- One design for three places on a luggage robot. Two sit across the rear of its tower and keep cases off the air vents; one lies across the deck's tail and stops them rolling off.
- Fixing points: two M5 threads, 340 mm apart, behind 6 mm of plastic sheet at the tower and 3 mm at the deck. Only the luggage side can be reached.
- The tower's door is 372 mm wide, and the rail shouldn't stick out past it.
- Vents need at least 15 mm of free air. Case wheels are about 50 mm across, and the tail may be lifted over by hand, so keep it low.
- Load: 50 kg of luggage in a hard stop, 125 N, all on one rail at mid-span.
- No screw heads where cases rub.
- 150 a year.

A 20 mm square tube meets both jobs. It holds cases 20 mm off the vents. On the deck, a 50 mm wheel would have to climb over a step almost as high as its own axle.

Sawn to the door's 372 mm, with a 2 mm wall in 6063-T6, it bends between the screws with 125 x 340 / 4 = 10.6 N m. The section modulus is about 760 mm³, so the stress is 14 MPa. Stock tube is stronger than it need be, and no special section is worth having.

At each fixing point a 10.5 mm hole in the luggage side lets the screw and its head in, and a 5.5 mm hole in the far wall takes the shank. The head clamps that far wall from inside, so nothing stands proud and tightening doesn't crush the tube. The piece is symmetrical, so one drill jig does all three.

The part in build123d (millimetres):

```python
"""Luggage rail. Square tube along x; its screws go in through the larger holes, and their heads lie inside."""

from build123d import *

CLEAR = {3: 3.4, 4: 4.5, 5: 5.5, 6: 6.6, 8: 9}  # ISO 273 medium clearance holes
UPRIGHT_X = 170
DOOR = (372, 622, 12)
RAIL = 20
RAIL_WALL = 2
RAIL_L = DOOR[0]
RAIL_ACCESS = 10.5
HANDS = (1, -1)

with BuildPart() as rail:
    with BuildSketch(Plane.YZ):
        with Locations((0, RAIL / 2)):
            RectangleRounded(RAIL, RAIL, RAIL_WALL)
            Rectangle(RAIL - 2 * RAIL_WALL, RAIL - 2 * RAIL_WALL, mode=Mode.SUBTRACT)
    extrude(amount=RAIL_L / 2, both=True)
    with Locations(*[(h * UPRIGHT_X, 0, RAIL) for h in HANDS]):
        CounterBoreHole(CLEAR[5] / 2, RAIL_ACCESS / 2, RAIL / 2)

result = rail.part
```
